- Job: close the right gear case of a small tracked robot and carry the drive axle's outer bearing.
- Datum: outer face, midway between the axles; x forward, y up, depths inward.
- Recess in the body: 10 deep, 48.8 mm radius round x = ±85.725.
- Gear case behind it: 43.8 mm radius round x = −80 and 16. Parts inside reach to 6.5 deep; the axle gear's face is at 19.5.
- Drive axle at x = −85.725: seal 26 × 7, then a 28 × 8 bearing from 7.5 deep. Up to 950 N radial and 116 N axial.
- Tensioner at (85.725, 1.5): 36 mm barrel, 56 mm flange seated 2 deep, three M4 screws on a 45 mm circle at −90, 30 and 150 degrees.
- 4 mm dowels at x = ±129, standing out 6.
- M3 screws enter the top and bottom edges by 6 at x = −45, 0, 45, their axes 5 deep. M3 accessory screws enter the top edge at x = ±63.5 and ±76.2, their axes 7 deep.
- Oil, dust and splashes; 40 a year.

The plate must locate a bearing, seal a case and leave room for the gears. At 40 a year I mill it from 6061 plate.

The outline is 48.72 mm in radius, 0.08 mm clear all round. Behind it a collar 6 mm deep enters the case with 0.1 mm of play. A groove 2 wide and 1.15 deep holds a 1.5 mm O-ring, squeezed to 1.25 mm. The seal is radial, so the rim screws need not press it.

Inside the collar a pocket leaves a 3 mm skin, 3.5 mm clear of the parts in the case. A 35 mm boss stays standing round the axle and ends 18.5 deep, 1 mm short of the gear. It holds the seal, the bearing and a circlip groove, with 2.8 mm of wall outside the groove.

The rear dowel, next to the bearing, has a round hole and locates the plate. The front one has a 6 × 4.08 mm slot, so the distance between the dowels need not match exactly.

The model, in OpenSCAD:

```openscad
/* Right side plate. Its outer face is z = 0, x is forward and y up. Names in _X count outward from the robot's middle, names in _Y forward. */

$fn = 192;
eps = 0.01;

LEAD = 0.5;  // lead-in of bores, spigots and shaft ends
CLEAR = 4.5;  // clearance hole of the M4 clamp screws
BELT_PITCH = 12.7;
BELT_TEETH = 54;
WHEEL_TEETH = 27;
WHEELBASE = (BELT_TEETH - WHEEL_TEETH) * BELT_PITCH / 2;
FRONT_Y = WHEELBASE / 2;
REAR_Y = -WHEELBASE / 2;
CHEEK_X = 117;
CHEEK_R = 50.8;
CHEEK_RIM = 2;
CASE_Y = [-80, 16];
CASE_R = 43.8;
MOUNT_X = [84.6, 110];
MOUNT_Y = [-76.2, -63.5, 63.5, 76.2];
CASE_MID = (CASE_Y[0] + CASE_Y[1]) / 2;
CASE_L = CASE_Y[1] - CASE_Y[0];
PLATE_T = 10;
PLATE_PLAY = 0.08;
PLATE_SKIN = 3;
PLATE_POCKET_R = 38;
AXLE_BOSS = 35;
BOSS_H = 18.5;
COLLAR_H = 6;  // the collar that enters the gear case
COLLAR_PLAY = 0.1;
RING_GROOVE = [2, 1.15];
DOWEL = [4, 14];  // ISO 2338
DOWEL_Y = 129;
DOWEL_IN = 8;
DOWEL_PLAY = 0.03;
DOWEL_SLOT = [6, 4.08];  // the rear dowel locates a plate; the front one stands in this slot and only keeps it from turning
RIM_SCREW_Y = [-45, 0, 45];
RIM_SCREW_DEEP = 7;
RIM_SCREW_X = CHEEK_X - PLATE_T / 2;
PLATE_R = CHEEK_R - CHEEK_RIM - PLATE_PLAY;
COLLAR_R = CASE_R - COLLAR_PLAY;
DOWEL_DEEP = DOWEL[1] - DOWEL_IN + LEAD;
AXLE_BEARING = [12, 28, 8];  // 6001, the drive axle's outer bearing: bore, outside, width
REAR_SEAL = [15, 26, 7];
SEAL_SEAT = 7.5;
BEARING_CLIP = [29.4, 1.3, 1.2];  // DIN 472: groove, its width, ring
ECCENTRIC = 1.5;
BARREL_D = 36;
CLAMP_D = 56;
CLAMP_SUNK = 2;
CLAMP_PLAY = 0.4;
CLAMP_CIRCLE = 45;
CLAMP_SCREWS = 3;

seat = SEAL_SEAT + AXLE_BEARING[2];
groove = BEARING_CLIP[1];

// hull of the children set at both ends of a slot, l between centres
module slotted(l) {
    hull()
        for (x = [-l / 2, l / 2])
            translate([x, 0, 0]) children();
}

module slot(l, r) {
    hull()
        for (x = [-l / 2, l / 2])
            translate([x, 0]) circle(r);
}

// slab hanging down from z = 0, its lower rim chamfered
module slab(l, r, h) {
    slotted(l)
        translate([0, 0, -h]) {
            cylinder(h = LEAD, r1 = r - LEAD, r2 = r);
            translate([0, 0, LEAD]) cylinder(h = h - LEAD, r = r);
        }
}

// cutter for the chamfer of a bore that opens downward at z = 0
module lead_in(r) {
    translate([0, 0, -eps])
        cylinder(h = LEAD + eps, r1 = r + LEAD + eps, r2 = r);
}

module body() {
    difference() {
        union() {
            slab(WHEELBASE, PLATE_R, PLATE_T);
            translate([CASE_MID, 0, -PLATE_T + eps])
                slab(CASE_L, COLLAR_R, COLLAR_H + eps);
        }

        // the O-ring's groove in the collar, and the pocket inside it
        translate([CASE_MID, 0, -PLATE_T - COLLAR_H / 2 - RING_GROOVE[0] / 2])
            linear_extrude(RING_GROOVE[0])
                difference() {
                    slot(CASE_L, CASE_R);
                    slot(CASE_L, COLLAR_R - RING_GROOVE[1]);
                }
        translate([CASE_MID, 0, -PLATE_SKIN - BOSS_H])
            linear_extrude(BOSS_H)
                slot(CASE_L, PLATE_POCKET_R);
    }
    translate([REAR_Y, 0, -BOSS_H])
        cylinder(h = BOSS_H, d = AXLE_BOSS);
}

// seats of the drive axle's seal and bearing
module axle_seats() {
    translate([0, 0, -SEAL_SEAT - eps])
        cylinder(h = SEAL_SEAT + 2 * eps, d = REAR_SEAL[1]);
    mirror([0, 0, 1]) lead_in(REAR_SEAL[1] / 2);
    translate([0, 0, -BOSS_H - eps])
        cylinder(h = BOSS_H - SEAL_SEAT + eps, d = AXLE_BEARING[1]);
    translate([0, 0, -seat - groove])
        cylinder(h = groove, d = BEARING_CLIP[0]);
    translate([0, 0, -BOSS_H]) lead_in(AXLE_BEARING[1] / 2);
}

// way for the eccentric and its screws, the first one under it
module clamp_way() {
    translate([0, 0, -PLATE_T - eps])
        cylinder(h = PLATE_T + 2 * eps, d = BARREL_D + CLAMP_PLAY);
    translate([0, 0, -CLAMP_SUNK])
        cylinder(h = CLAMP_SUNK + eps, d = CLAMP_D + CLAMP_PLAY);
    for (k = [0 : CLAMP_SCREWS - 1])
        rotate(-90 + k * 360 / CLAMP_SCREWS)
            translate([CLAMP_CIRCLE / 2, 0, -PLATE_T - eps])
                cylinder(h = PLATE_T + 2 * eps, d = CLEAR);
}

module dowel_hole() {
    translate([0, 0, -eps])
        cylinder(h = DOWEL_DEEP + eps, d = DOWEL[0] + DOWEL_PLAY);
    lead_in(DOWEL[0] / 2);
}

module dowel_slot() {
    l = DOWEL_SLOT[0] - DOWEL_SLOT[1];
    translate([0, 0, -eps])
        linear_extrude(DOWEL_DEEP + eps)
            slot(l, DOWEL_SLOT[1] / 2);
    slotted(l) lead_in(DOWEL_SLOT[1] / 2);
}

// screw hole in the upper (up = 1) or lower (up = -1) rim
module rim_hole(x, z, up = 1) {
    translate([x, up * PLATE_R, z])
        rotate([up * 90, 0, 0])
            translate([0, 0, -eps])
                cylinder(h = RIM_SCREW_DEEP + eps, d = 3);
}

difference() {
    body();
    translate([REAR_Y, 0, 0]) axle_seats();
    translate([FRONT_Y, ECCENTRIC, 0]) clamp_way();
    translate([-DOWEL_Y, 0, -PLATE_T]) dowel_hole();
    translate([DOWEL_Y, 0, -PLATE_T]) dowel_slot();

    for (up = [1, -1], x = RIM_SCREW_Y)
        rim_hole(x, RIM_SCREW_X - CHEEK_X, up);
    for (x = MOUNT_Y)
        rim_hole(x, MOUNT_X[1] - CHEEK_X);
}
```
